Six of these hold a brake's magnet body and end plate apart, and so set how far its moving plate can travel.

- Between the two faces stand a disc of 2.8 mm, two linings of 1.5 mm with 0.05 mm of glue each, and a moving plate of 4.5 mm. The moving plate needs 0.2 mm of free travel.
- Each spacer stands in the magnet body in a recess, 8.1 mm across and 2 mm deep, on shims 0.5 mm thick in all. The shims are taken out as the linings wear.
- An M4 screw passes through and clamps the joint.
- Notches of 8.3 mm in the moving plate slide along the outside. They push sideways with about 80 N in all when the brake holds.
- The magnet's field must not be led past the gap.
- 12,000 a year.

Length is what matters here. The stack adds up to 2.8 + 2 × 1.55 + 4.5 + 0.2 = 10.6 mm. Adding the 2 mm recess and taking off 0.5 mm of shims gives 12.1 mm. An error goes straight into a gap of 0.2 mm, so both ends are faced square on the lathe.

The outside is 8 mm: it drops into its recess with 0.1 mm of play and guides the notches with 0.3. The bore of 4.2 mm keeps the spacer close to its M4 screw while leaving a broad ring at each end to take the clamping. Small outer chamfers let it seat without catching.

Ordinary steel would offer the field a path beside the moving plate. Stainless 303 is practically non-magnetic, turns easily from bar, and doesn't rust where the notches slide.

CAD program (OpenSCAD, mm):

```openscad
// Brake spacer.

$fn = 96;

LINING = [42, 62, 1.5];
DISC_T = 2.8;
BRAKE_PLATE_T = 4.5;
BRAKE_GAP = 0.2;
BRAKE_SPACER_D = 8;
LINING_BOND = 0.05;
BRAKE_SHIM = [4.1, 8, 0.5];  // the shims set the gap, and come out one by one as the linings wear
SPACER_SINK = [8.1, 2];
BRAKE_STACK = 2 * (LINING[2] + LINING_BOND) + DISC_T + BRAKE_PLATE_T + BRAKE_GAP;
BRAKE_SPACER_L = BRAKE_STACK + SPACER_SINK[1] - BRAKE_SHIM[2];
BORE_D = 4.2;
CHAMFER = 0.3;

module half_section() {
    r = BRAKE_SPACER_D / 2;
    polygon([
        [BORE_D / 2, 0],
        [r - CHAMFER, 0],
        [r, CHAMFER],
        [r, BRAKE_SPACER_L - CHAMFER],
        [r - CHAMFER, BRAKE_SPACER_L],
        [BORE_D / 2, BRAKE_SPACER_L]
    ]);
}

rotate_extrude() half_section();
```
